- Last arm of an adjustable torch mount: slides in a clamp to set the torch fore and aft, then is locked.
- Clamp: 40 mm long, bore 25 mm. At least 120 mm of adjustment is wanted.
- Torch holder, on the front end: socket 20 mm in bore and 20 mm deep, with a 5 mm pin across it 9.5 mm from its face.
- Torch axis: 25 mm in front of the holder's face and 50 mm to the side.
- Rear end: a 3 mm thick disc, held by one M8 x 16 screw in the middle, keeps the rod from leaving a loosened clamp.
- Load: 200 N downward at the torch.
- Spatter, fume and frequent handling; it must keep sliding.
- 30 a year.

Clamp and adjustment give the length: 180 mm less the 40 mm clamp leaves 140 mm of travel.

Fully out, the torch hangs 165 mm from the clamp. The moment is 200 x 165 = 33 N m, and a 25 mm rod sees 33,000/1534 = 22 MPa. It sags 0.07 mm, so the clamp's bore is a good size to keep.

I use drawn C45 bar. Its outside already slides well, so only the front needs turning, to a spigot 20 mm across and 19 mm long. The socket is 1 mm deeper, which makes the shoulder seat on the holder's face instead of the spigot's end on the bottom.

A 5 mm cross hole in the middle of the spigot takes the pin, which stops the torch's 50 mm side offset from twisting the joint. The rear end has an M8 thread 16 mm deep. Zinc plating keeps rust from jamming the rod.

The part in OpenSCAD (millimetres):

```openscad
// Torch rod.

$fn = 96;

PITCH = 1.25;  // M8
DRILL_POINT = 0.3;  // height of a 118 degree point, in diameters
LEAD_IN = 0.5;
SLIP = 0.03;
SPIGOT_D = 20;
SPIGOT_L = 19;
SPRING_PIN_D = 5;
ARM_ROD_D = 25;
TORCH_ROD_L = 180;
eps = 0.01;

// Revolves a profile of [diameter, length] points, closed along the axis.
module shaft(profile) {
    rotate_extrude()
        polygon([
            [0, profile[0][1]],
            for (p = profile) [p[0] / 2, p[1]],
            [0, profile[len(profile) - 1][1]]
        ]);
}

// A tapped hole down from z = 0, with its core drilled deeper than the thread.
module tap_blind(size, pitch, depth) {
    core = round((size - pitch) * 10) / 10;
    bottom = depth + 2.5 * pitch;
    shaft([
        [size, eps],
        [size, -depth],
        [core, -depth],
        [core, -bottom],
        [0.01, -bottom - DRILL_POINT * core]
    ]);
}

// The rod below z = 0 and its spigot above, with both ends chamfered.
module arm_rod(length) {
    spigot_d = SPIGOT_D - SLIP;
    shaft([
        [ARM_ROD_D - 2 * LEAD_IN, -length],
        [ARM_ROD_D, -length + LEAD_IN],
        [ARM_ROD_D, 0],
        [spigot_d, 0],
        [spigot_d, SPIGOT_L - LEAD_IN],
        [spigot_d - 2 * LEAD_IN, SPIGOT_L]
    ]);
}

difference() {
    arm_rod(TORCH_ROD_L);

    // Spring pin hole across the spigot
    translate([0, 0, SPIGOT_L / 2])
        rotate([90, 0, 0])
            cylinder(d = SPRING_PIN_D, h = SPIGOT_D + 2 * eps, center = true);

    // M8 thread in the lower end
    translate([0, 0, -TORCH_ROD_L])
        rotate([180, 0, 0])
            tap_blind(8, PITCH, 16);
}
```
